Inside each float of a survey boat a cross wall has to steady the drive battery, and it must stop anyone from putting the battery in the wrong way round. Measure from the float's centre plane and the keel line. The wall's front face stands 170 mm aft of the float's middle.

The battery weighs 2.3 kg, slides through fore and aft, and is 84 mm wide from z = 73.5 to 137.5, with an 8 x 8 mm step missing from its upper port corner. It runs in a metal channel 88 mm wide whose underside is at z = 72. Power leads pass at 53 mm either side at z = 110, and a data lead at z = 122 above the inboard one; each is 5 mm thick. The float's inner skins (surfaces supplied) taper along its length, and a 2 mm strip lines each side from z = 94 to 122. A leak probe is glued to the aft face at z = 16. The battery must stay put with the boat upside down; a hood holds down its nose, 150 mm ahead of the wall. Eighty a year.

Everything here can be done in one plane, so it is a 6 mm ABS plate, laser cut and bonded to the skins. The outline takes the smaller of the float's sections at its two faces, so a square-edged plate fits the taper. Notches clear the side strips.

The main window is 88.3 mm wide and carries the channel on its sill. Its top edge lies 0.5 mm above the battery and, with the hood at the nose, holds it down when the boat rolls over; 2.3 kg is only 23 N. The upper port corner is filled in to match the battery's missing step, with 0.5 mm above and 0.8 mm beside it. The window's corner radius there is 0.5 mm, so the round begins level with the battery's top: the battery can move 0.5 mm sideways in the channel, and at a radius of 2 mm its sharp top edge would touch the round after 0.1 mm. Turned round, the battery's full corner meets plate.

A 120 x 26 mm slot widens the window for the leads and leaves at least 10 mm of plate to each side notch.

A lower opening starts at z = 26. With no other way through, water ahead of the plate would have to rise to that level, some 0.2 litres, before it reached the probe. So the bottom edge has a drain under the probe, a notch 12 mm wide up to z = 10, which is kept free of adhesive. Water then stands equally high on both sides and wets the probe by z = 16.

The model, in CadQuery:

```python
"""Window bulkhead."""

import math
import cadquery as cq

SKIN = 3
BOND = 0.15
SIDES = (1, -1)  # port, starboard
CHINE = 108
CAP_SEAM = -558
STERN_FLOOR = 93
FLOAT = [(-590, 21, 149, 72, 2.1, 2, 0.12, 0.1), (CAP_SEAM, 31, 152, 56, 2.1, 2, 0.2, 0.12), (-500, 46, 156, 33, 2.1, 2, 0.36, 0.14),
         (-420, 59, 161, 15, 2.1, 2, 0.46, 0.15), (-300, 71, 166, 3, 2.1, 2.05, 0.44, 0.16), (-170, 78, 170, 0, 2.15, 2.05, 0.36, 0.19),
         (60, 80, 174, 0, 2.35, 2.05, 0.25, 0.26), (280, 80, 179, 11, 2.6, 2.05, 0.18, 0.3), (350, 80, 181, 20, 2.7, 2.2, 0.17, 0.3),
         (410, 80, 184, 48, 2.8, 3, 0.15, 0.22), (460, 80, 186, 81, 2.85, 4.2, 0.14, 0.1), (505, 80, 188, STERN_FLOOR, 2.9, 5, 0.13, 0.06),
         (680, 79, 195, STERN_FLOOR, 3.1, 5, 0.09, 0.06)]
LAP, STRIP_T = 14, 2  # a strip behind the chine seam laps hull and deck
BULKHEAD_T = 6
WINDOW_Y = 170
RAIL_Z = 72
RAIL_T = 1.5
RAIL_W = 88
PACK_H = 64
PACK_KEY = 8
PACK_PLAY = 0.5
PACK_Z = RAIL_Z + RAIL_T
LEAD_X = 53


def curve(rows):
    """A function that runs smoothly through the rows by their first column, without overshoot."""
    steps = [b[0] - a[0] for a, b in zip(rows, rows[1:])]
    columns = []
    for values in list(zip(*rows))[1:]:
        rates = [(b - a) / h for a, b, h in zip(values, values[1:], steps)]
        slopes = [rates[0], *rates]
        for _ in range(30):
            for k in range(1, len(steps)):
                share = steps[k] / (steps[k - 1] + steps[k])
                slope = (share * (3 * rates[k - 1] - slopes[k - 1]) + (1 - share) * (3 * rates[k] - slopes[k + 1])) / 2
                most = 3 * min(abs(rates[k - 1]), abs(rates[k])) * (rates[k - 1] * rates[k] > 0)
                slopes[k] = max(-most, min(most, slope))
            slopes[0], slopes[-1] = (3 * rates[0] - slopes[1]) / 2, (3 * rates[-1] - slopes[-2]) / 2
        columns.append((values, slopes))

    def at(u):
        k = max(0, min(len(steps) - 1, sum(r[0] <= u for r in rows) - 1))
        t, h = (u - rows[k][0]) / steps[k], steps[k]
        return [(1 + 2 * t) * (1 - t) ** 2 * v[k] + t * (1 - t) ** 2 * h * s[k] + t * t * (3 - 2 * t) * v[k + 1] + t * t * (t - 1) * h * s[k + 1] for v, s in columns]
    return at


def arch(t, fullness):
    """Across (1 to -1) and rise (0 to 1 to 0) of an oval arch, for t from 0 to 1."""
    c, s = math.cos(math.pi * t), math.sin(math.pi * t)
    k = (abs(c) ** fullness + abs(s) ** fullness) ** (-1 / fullness)
    return k * c, k * s


def spaced(a, b, step):
    count = max(round(abs(b - a) / step), 2)
    return [a + (b - a) * k / count for k in range(count + 1)]


float_at = curve(FLOAT)


def deck(y, t):
    half, top, _, full, _, lean, _ = float_at(y)
    w, r = arch(t, full)
    return cq.Vector((half - SKIN) * (1 - lean * r) * w, y, CHINE + (top - SKIN - CHINE) * r)


def hull(y, t):
    half, _, keel, _, full, _, lean = float_at(y)
    w, r = arch(t, full)
    return cq.Vector((half - SKIN) * (1 - lean * r) * w, y, CHINE + (keel + SKIN - CHINE) * r)


def section(skin, u, grow=0.0):
    """The points of a skin's section at u, grown outward square to the skin; they stay in the section's plane."""
    heart = (skin(u, 0) + skin(u, 1)) * 0.5
    square = (skin(u, 1) - heart).cross(skin(u, 0.5) - heart).normalized()
    points = []
    for t in spaced(0, 1, 0.05):
        p = skin(u, t)
        along = skin(u, min(t + 1e-3, 1)) - skin(u, max(t - 1e-3, 0))
        normal = along.cross(skin(u + 0.01, t) - p).normalized()
        out = (p - heart if t in (0, 1) else along.cross(square)).normalized()
        out = out if out.dot(p - heart) > 0 else out * -1
        points.append(p + out * (grow / max(abs(normal.dot(out)), 0.35)))
    return points


def bulkhead_outline(y):
    """Corners (x, z) of a flat plate at y that lies inside the float on both its faces."""
    rims = [section(deck, u, -BOND) + section(hull, u, -BOND)[-2:0:-1] for u in (y, y + BULKHEAD_T)]
    points = [(min(a.x, b.x, key=abs), CHINE + min(a.z - CHINE, b.z - CHINE, key=abs)) for a, b in zip(*rims)]
    return points + points[:1]


def strip_notch(y, side):
    """Corners (x, z) of the notch that a bulkhead at y has for a seam strip."""
    def inside(u, z):
        flank = section(deck if z > CHINE else hull, u, -2 * BOND - STRIP_T)
        return next(a.x + (b.x - a.x) * (z - a.z) / (b.z - a.z) for a, b in zip(flank, flank[1:]) if abs(b.z - CHINE) > abs(z - CHINE))
    levels = CHINE - LAP - BOND, CHINE, CHINE + LAP + BOND
    corners = [(90, levels[0]), *((min(inside(u, z) for u in (y, y + BULKHEAD_T)), z) for z in levels), (90, levels[-1])]
    return [(side * x, z) for x, z in corners]


def bulkhead(y, holes=()):
    """A plate in the x-z plane, from y = 0 forward."""
    points = bulkhead_outline(y)
    outline = cq.Workplane("XZ").moveTo(*points[0])
    for k in range(1, len(points), 2):
        outline = outline.threePointArc(points[k], points[k + 1])
    part = outline.close().extrude(BULKHEAD_T)
    for x, z, w, h, r in holes:
        part = part.cut(cq.Workplane("XZ").center(x, z).rect(w, h).extrude(BULKHEAD_T).edges("|Y").fillet(r))
    for side in SIDES:
        part = part.cut(cq.Workplane("XZ").polyline(strip_notch(y, side)).close().extrude(BULKHEAD_T))
    return part


def rail_window(top):
    return 0, (RAIL_Z - 0.1 + top) / 2, RAIL_W + 0.3, top - RAIL_Z + 0.1, 2


top = PACK_Z + PACK_H + PACK_PLAY
key_round = 0.5  # begins level with the battery's top, so its sharp edge keeps its room beside the filled corner
drain = (0, 5, 12, 10, 1)  # through the bottom edge, under the leak probe; kept free of adhesive

result = bulkhead(WINDOW_Y, [rail_window(top - PACK_KEY), (-PACK_KEY / 2 - 0.6, top - 12, RAIL_W - PACK_KEY - 1.2, 24, key_round), (0, 115, 2 * LEAD_X + 14, 26, 6), (0, 44, 44, 36, 17), drain])
```
